A paste syringe stands upright beside its drive, and this part reaches up from the carriage, past the glass barrel, to push the plunger from above. The carriage's face is 9.5 mm from the syringe's axis and 22 mm high, with M3 threads 4.5 and 13.5 mm above its lower edge; the barrel's glass flange, 12.5 mm across and set at any angle, passes inside the part, and the plunger's 8 mm button enters a steel cup (12.6 × 7 mm, M2 screw at height 59.3) on a ring magnet of 12.98 × 9 × 1.5 mm with its underside at 56. The cup lifts off at 9 N, doses step by 2.5 µm, and 25 parts a year are wanted.

Reach and stiffness conflict here. A plain leg 17 × 2.75 mm in acetal, free for 33 mm above the carriage, would tilt and let the plunger lag by about 0.2 mm at 9 N, or 80 steps. Side walls 1.75 mm thick turn the leg into a channel, and the lag falls below 0.01 mm.

The channel is 13.5 mm wide and open to the front, so the 12.5 mm flange has 0.5 mm on each side at any angle. Acetal does not chip the glass if they touch, and it needs no finish. One block is milled, mostly from the front.

The cap is 10 mm thick with rounded front corners. Its bore is 12.9 mm, a press fit for the magnet, because glue does not hold on acetal. A 9 mm hole with a 10.4 mm mouth leads the button in, and a 2.4 mm hole in front passes the key. Two countersunk M3 screws hold the leg inside the channel.

CAD program (OpenSCAD, mm):

```openscad
// Pusher.

$fn = 96;
eps = 0.01;

CLEAR_2 = 2.4;
CLEAR_3 = 3.4;
SUNK_HEAD = 2.24;  // ISO 10642, in diameters
LEAD_IN = 0.3;
SHAFT_PLAY = 0.02;
SLIDE_FRONT = 9.5;
SLIDE_SCREWS = [4.5, 13.5];
// its channel clears the syringe's flange at any turn
PUSHER_W = 17;
PUSHER_L = 65;
PUSHER_CAP = 10;
PUSHER_LIP = 4;
PUSHER_SLOT = 13.5;
CAP_FRONT = -8;
LEG_FACE = PUSHER_SLOT / 2;
BUTTON_MOUTH = 10.4;
MAGNET_D = 13;
MAGNET_BORE = 9;
MAGNET_T = 1.5;
MAGNET_FLOOR = 1;
MAGNET_PRESS = 0.08;
LINK_SCREW = 1.8;
LINK_W = MAGNET_FLOOR + MAGNET_T;
UP = [0, 0, 0];
DOWN = [180, 0, 0];
LEFT = [0, -90, 0];

cap = PUSHER_L - PUSHER_CAP;
seat = MAGNET_D - SHAFT_PLAY - MAGNET_PRESS;  // glue does not hold on acetal
slot_r = 2.2;
cap_r = 7;

// A round hole into the face that looks that way, with a 90 degree mouth.
module bore(way, spot, d, depth, mouth = 0) {
    translate(spot) rotate(way) {
        translate([0, 0, -depth]) cylinder(d = d, h = depth + eps);
        if (mouth > 0)
            translate([0, 0, -(mouth - d) / 2])
                cylinder(d1 = d, d2 = mouth + 2 * eps, h = (mouth - d) / 2 + eps);
    }
}

// The channel, rounded where it meets the cap and open at both ends.
module channel() {
    flat = PUSHER_SLOT / 2 - slot_r;
    arc = [for (a = [0 : 3.75 : 90]) [flat + slot_r * cos(a), cap - slot_r + slot_r * sin(a)]];
    half = concat([[PUSHER_SLOT / 2, -eps]], arc, [[flat, cap + eps]]);
    translate([-PUSHER_LIP - eps, 0, 0])
        rotate([90, 0, 90])
            linear_extrude(PUSHER_LIP + LEG_FACE + eps)
                polygon(concat(half, [for (i = [len(half) - 1 : -1 : 0]) [-half[i][0], half[i][1]]]));
}

module leg() {
    difference() {
        translate([-PUSHER_LIP, -PUSHER_W / 2, 0])
            cube([SLIDE_FRONT + PUSHER_LIP, PUSHER_W, cap]);
        channel();
        // two screws to the carriage
        for (w = SLIDE_SCREWS)
            bore(LEFT, [LEG_FACE, 0, w], CLEAR_3, SLIDE_FRONT - LEG_FACE + eps, SUNK_HEAD * 3);
    }
}

module cap_plan() {
    hull() {
        for (side = [-1, 1])
            translate([CAP_FRONT + cap_r, side * (PUSHER_W / 2 - cap_r)]) circle(cap_r);
        translate([CAP_FRONT + cap_r, -PUSHER_W / 2])
            square([SLIDE_FRONT - CAP_FRONT - cap_r, PUSHER_W]);
    }
}

module button_cap() {
    difference() {
        translate([0, 0, cap]) linear_extrude(PUSHER_CAP) cap_plan();
        // the bore for the magnet and the cup, with a lead-in
        bore(UP, [0, 0, PUSHER_L], seat, PUSHER_L - cap - MAGNET_FLOOR, seat + 2 * LEAD_IN);
        // the cone that finds the plunger's button
        bore(DOWN, [0, 0, cap], MAGNET_BORE, MAGNET_FLOOR + eps, BUTTON_MOUTH);
        // a hole for the key to the cup's grub screw
        bore(LEFT, [CAP_FRONT, 0, cap + LINK_W + LINK_SCREW], CLEAR_2, -CAP_FRONT - seat / 2 + 0.5);
    }
}

union() {
    leg();
    button_cap();
}
```
